Every battery cartridge carries a two-pole plug that mates blind as it slides home. You are designing its insulating body. Depths run into the cartridge from the inner face of its steel end wall; widths are from the plug's centre.

The wall has an opening 36 × 26.8 and rivet holes of 3.3 mm at ±28. The cabinet's socket has two tubes, 10.6 × 19.4 outside at the root with 3 mm corners, centred at ±9. They are 44 long and taper by 0.5° a side, to 9.8 × 18.6 at the tips, which have 0.4 mm chamfers. They enter 38.8 deep. The socket floats by 2 mm to each side and 1 mm up and down, and the cartridge has 1 mm of play to each side, so the tubes can arrive 3 mm off sideways and 1 mm off in height.

Two copper blades, 6 × 2 and 20 long, stand in the body. Their tails, 4 × 2, pass through its floor, are staked behind it against being pulled out, and need 7 mm there for wires. The nearest battery is 51.9 deep.

Poles reach 192 V to earth at 22 A. A 12 mm test finger must not touch a blade with the cartridge out. Mating friction is about 15 N. 9,600 a year.

Finger safety sets the depth. The body has two wells, 11 × 19.8 mm at the mouth, which give the tubes about 0.2 mm a side. Only the finger's tapered tip enters so narrow a well, by 18.5 mm at most. I put the blade tips 21 mm down; with 20 mm blades the wells are 41 mm deep. A 3 mm floor brings the body to 44 mm, and 7 mm for the tails makes 51 of the 51.9 available.

The mouths have 2.5 mm chamfers, which open them to 16 mm. The tubes' tips are 9 mm wide inside their own chamfers, so they are caught up to about 3.5 mm off, against the 3 mm that can occur, and the floating socket then follows the wells. The flange, 68 × 30 × 3 mm, lies against the wall and takes two rivets.

PBT with 30% glass is stiff, insulating and available flame-retardant, and at this number moulding is the obvious process. Well walls are 1.6 mm with 0.5° of draft, so the core pulls straight out. Slots of 4.1 × 2.1 mm in the floor locate the blade tails.

CAD program (FreeCAD, mm):

```python
"""Plug housing. Origin: on the inner face of the cartridge's end wall, in the plug's centre; depths run toward -z. A finger enters a well by 18.5 at most, and the blade ends 21 inside."""

import math

import FreeCAD as App
import Part
from FreeCAD import Vector

SMALL_RIVET_HOLE = 3.3
ROOT_R = 0.8  # at the foot of moulded walls, ribs and bosses
PLUG_FLANGE = (68, 30)
PLUG_HOLES = 56
FLANGE_T = 3
WELL_L, WELL_WALL, WELL_PLAY, WELL_LEAD_IN = 41, 1.6, 0.2, 2.5  # the plug's two wells, sunk into the cartridge
BLADE_T = 2
BLADE_TAIL = (4, 7)
TUBE_X = 9
TUBE = (10.6, 19.4)
TUBE_R = 3
TUBE_DRAFT = 0.5
BELOW = Vector(0, 0, -1)


def both(size):
    return (-size, size)


def roots(piece, z):
    """The edges round what stands on, or is sunk into, the piece's largest face at the height z."""
    level = [face for face in piece.Faces if abs(face.CenterOfMass.z - z) < 1e-4]
    floor = max(level, key=lambda face: face.Area)
    inner = [wire for wire in floor.Wires if not wire.isSame(floor.OuterWire)]
    return [edge for wire in inner for edge in wire.Edges]


WELL = [size + 2 * WELL_PLAY for size in TUBE]


def rounded_rectangle(x, z, size, corner, grown=0):
    """A wire round (x, 0, z)."""
    r = corner + grown
    a, b = (side / 2 - corner for side in size)
    up = Vector(0, 0, 1)
    return Part.Wire([
        Part.makeLine(Vector(x + a + r, -b, z), Vector(x + a + r, b, z)),
        Part.makeCircle(r, Vector(x + a, b, z), up, 0, 90),
        Part.makeLine(Vector(x + a, b + r, z), Vector(x - a, b + r, z)),
        Part.makeCircle(r, Vector(x - a, b, z), up, 90, 180),
        Part.makeLine(Vector(x - a - r, b, z), Vector(x - a - r, -b, z)),
        Part.makeCircle(r, Vector(x - a, -b, z), up, 180, 270),
        Part.makeLine(Vector(x - a, -b - r, z), Vector(x + a, -b - r, z)),
        Part.makeCircle(r, Vector(x + a, -b, z), up, 270, 360),
    ])


def pole(x, z, grown=0):
    """A drafted pole that hangs from the height z."""
    shrink = WELL_L * math.tan(math.radians(TUBE_DRAFT))
    top = rounded_rectangle(x, z, WELL, TUBE_R, grown)
    bottom = rounded_rectangle(x, z - WELL_L, WELL, TUBE_R, grown - shrink)
    return Part.makeLoft([top, bottom], True, True)


def connector_flange(size):
    return Part.Face(rounded_rectangle(0, 0, size, 4)).extrude(BELOW * FLANGE_T)


wells = []
for x in both(TUBE_X):
    well = pole(x, 0)
    foot = [edge for edge in well.Edges if abs(edge.CenterOfMass.z + WELL_L) < 1e-4]
    wells.append(well.makeFillet(ROOT_R, foot))

plug = connector_flange(PLUG_FLANGE)
plug = plug.multiFuse([pole(x, -FLANGE_T, WELL_WALL) for x in both(TUBE_X)]).removeSplitter()
plug = plug.makeFillet(ROOT_R, roots(plug, -FLANGE_T))
for well in wells:
    plug = plug.cut(well)
plug = plug.makeChamfer(WELL_LEAD_IN, roots(plug, 0))
for x in both(PLUG_HOLES / 2):
    plug = plug.cut(Part.makeCylinder(SMALL_RIVET_HOLE / 2, FLANGE_T, Vector(x, 0, 0), BELOW))
slot_l, slot_w = BLADE_TAIL[0] + 0.1, BLADE_T + 0.1
for x in both(TUBE_X):
    corner = Vector(x - slot_l / 2, -slot_w / 2, -WELL_L - FLANGE_T)
    plug = plug.cut(Part.makeBox(slot_l, slot_w, FLANGE_T, corner))

result = plug
Part.show(result)
```
